Between a servo joint's motor and its gear stands a plate that carries the gear and the shaft's front bearing. Heights are from the gear's seating face, positive toward the gear.

- Gear: 62 mm bore; twelve M3 screws on a 74 mm circle every 30° from 0°, entering 3.5 mm at 2.5 kN each. Four screw heads, 4.5 × 2.5 mm, hang below the face on that circle at 15° in each quarter. Above 2.5 mm a 42 mm bore is free up to 14 mm.
- Bearing 12 × 24 × 6, sealed on both sides, from 2 to 8 mm, held both ways against up to 141 N: 75 N of spring and 66 N of gear thrust.
- Housing face at −5 mm, with a 66 mm bore 3 mm deep; M2.5 threads on a 73 mm circle at 45° and 67.5° in each quarter; 3 mm dowels on the same circle at 84° and 264°, standing 4.5 mm.
- Motor coils reach −4.5 mm, out to radius 31; the rotor's boss reaches −1.5 mm.
- 56 N m of torque and 37 N m of tilt; grease stays on the gear's side.
- 1,500 a year.

Twelve M3 screws pull 2.5 kN each on at most 3.5 mm of thread, which points to 7075. The plate is round, so it is turned, then drilled and notched from the gear's side.

The bearing goes into the free bore: a 30 mm hub rises to 11.5 mm, with a lip below the bearing and a circlip groove above it. The hub's wall is 3 mm, and 2.4 mm at the groove.

To clear rotor and coils, the middle is a 2 mm web lying above the seating face, while the rim lies below it. A 3 mm cone under the corner joins them; without it they would not meet.

Notches 5.4 mm wide and 3.8 mm deep take the gear's screw heads. The plate's own heads sink into 2.8 mm counterbores, so the gear seats flat. A groove 0.75 mm deep squeezes a 1 mm O-ring by 25 % to hold the grease.

CAD program (CadQuery, mm):

```python
"""Front plate."""

import cadquery as cq

BODY_D = 80
PILOT_PLAY = 0.05  # off the diameter of turned spigots in turned bores
GEAR_PILOT_PLAY = 0.03
EDGE = 0.2  # broken edges
LEAD_IN = 0.4
CLEARANCE = {2.5: 2.9, 3: 3.4}
QUARTERS = (0, 90, 180, 270)
BOSS_ANGLE = 22.5  # the second screw of each quarter lies this far before the quarter's end
TIE_PCD, TIE_M = 73, 2.5
FRONT_SCREW_ANGLES = [q + a for q in QUARTERS for a in (45, 90 - BOSS_ANGLE)]
FRONT_DOWEL_ANGLES = (84, 264)
DOWEL_SLIP_D = 3.02
SHOULDER_D = 66
FRONT_T, FRONT_EDGE = 5, 0.4
NOTCH_W, NOTCH_DEPTH = 5.4, 3.8  # for the heads of the gear's own four screws
NOTCH_ANGLES = [q + 15 for q in QUARTERS]
SPIGOT_L, GEAR_PILOT_D, GEAR_PILOT_L, WEB_T = 2.5, 62, 2, 2
ROOM_D, FRONT_RIM_T = 64, 3
FRONT_HUB_D, FRONT_HUB_TOP, FRONT_LIP_D, FRONT_SEAT = 30, 11.5, 21, 2
TIE_CBORE_D, TIE_CBORE_DEPTH = 4.8, 2.8
CORD, RING_GROOVE_W, RING_GROOVE_DEPTH = 1, 1.4, 0.75  # O-rings, squeezed 25 %
BRIM_RING_D = 64
GEAR_PCD, GEAR_M, GEAR_SCREWS = 74, 3, 12
GEAR_SCREW_ANGLES = [360 / GEAR_SCREWS * k for k in range(GEAR_SCREWS)]
FRONT_BEARING = (12, 24, 6)
BORE_CLIP_GROOVE, BORE_CLIP_SLOT, BORE_CLIP_T = 25.2, 1.3, 1.2  # DIN 472 24; it bears on the groove's far flank and on the bearing
Z_CLIP = FRONT_SEAT + FRONT_BEARING[2]
CLIP_GROOVE_ZS = (Z_CLIP + BORE_CLIP_T - BORE_CLIP_SLOT, Z_CLIP + BORE_CLIP_T)
FRONT_OUTSIDE = [(FRONT_HUB_D, FRONT_HUB_TOP, LEAD_IN), (FRONT_HUB_D, GEAR_PILOT_L),
                 (GEAR_PILOT_D - GEAR_PILOT_PLAY, GEAR_PILOT_L, LEAD_IN), (GEAR_PILOT_D - GEAR_PILOT_PLAY, 0), (BODY_D, 0, FRONT_EDGE)]
FRONT_BACK = [(BODY_D, -FRONT_T, EDGE), (SHOULDER_D - PILOT_PLAY, -FRONT_T), (SHOULDER_D - PILOT_PLAY, -FRONT_T - SPIGOT_L, LEAD_IN)]
FRONT_ROOM = [(ROOM_D, -FRONT_T - SPIGOT_L, EDGE), (ROOM_D, GEAR_PILOT_L - WEB_T, FRONT_RIM_T + GEAR_PILOT_L - WEB_T)]
FRONT_BORE = [(FRONT_LIP_D, GEAR_PILOT_L - WEB_T), (FRONT_LIP_D, FRONT_SEAT), (FRONT_BEARING[1], FRONT_SEAT),
              (FRONT_BEARING[1], FRONT_HUB_TOP, LEAD_IN)]


def chamfered(corners):
    """The (radius, z) points of a closed outline, with its chamfers cut."""
    points = [cq.Vector(c[0] / 2, c[1]) for c in corners]
    out = []
    for k, (here, corner) in enumerate(zip(points, corners)):
        if len(corner) == 2:
            out.append(here)
        else:
            out += [here + (other - here).normalized() * corner[2] for other in (points[k - 1], points[(k + 1) % len(points)])]
    return [(p.x, p.y) for p in out]


def turned(corners):
    return cq.Workplane("XZ").polyline(chamfered(corners)).close().revolve(360, (0, 0, 0), (0, 1, 0))


def on_circle(pcd, angles):
    """Places on a bolt circle, each with its x pointing outward."""
    return [cq.Location((0, 0, 0), (0, 0, 1), a) * cq.Location((pcd / 2, 0, 0)) for a in angles]


def ring(outer, inner, z0, z1):
    return turned([(inner, z0), (outer, z0), (outer, z1), (inner, z1)])


def seal_groove(bore, z0, z1):
    return ring(bore + CORD + RING_GROOVE_W, bore + CORD - RING_GROOVE_W, z0, z1)


plate = (
    turned(FRONT_OUTSIDE + FRONT_BACK + FRONT_ROOM + FRONT_BORE)
    .cut(ring(BORE_CLIP_GROOVE, FRONT_LIP_D, *CLIP_GROOVE_ZS))
    .cut(seal_groove(BRIM_RING_D, -RING_GROOVE_DEPTH, 0))
)

result = (
    plate.copyWorkplane(cq.Workplane("XY"))
    .pushPoints(on_circle(GEAR_PCD + NOTCH_W, NOTCH_ANGLES))
    .slot2D(2 * NOTCH_W, NOTCH_W)
    .cutBlind(-NOTCH_DEPTH)
    .pushPoints(on_circle(GEAR_PCD, GEAR_SCREW_ANGLES))
    .hole(GEAR_M, FRONT_T)
    .pushPoints(on_circle(TIE_PCD, FRONT_SCREW_ANGLES))
    .cboreHole(CLEARANCE[TIE_M], TIE_CBORE_D, TIE_CBORE_DEPTH, FRONT_T)
    .pushPoints(on_circle(TIE_PCD, FRONT_DOWEL_ANGLES))
    .hole(DOWEL_SLIP_D, FRONT_T)
)
```
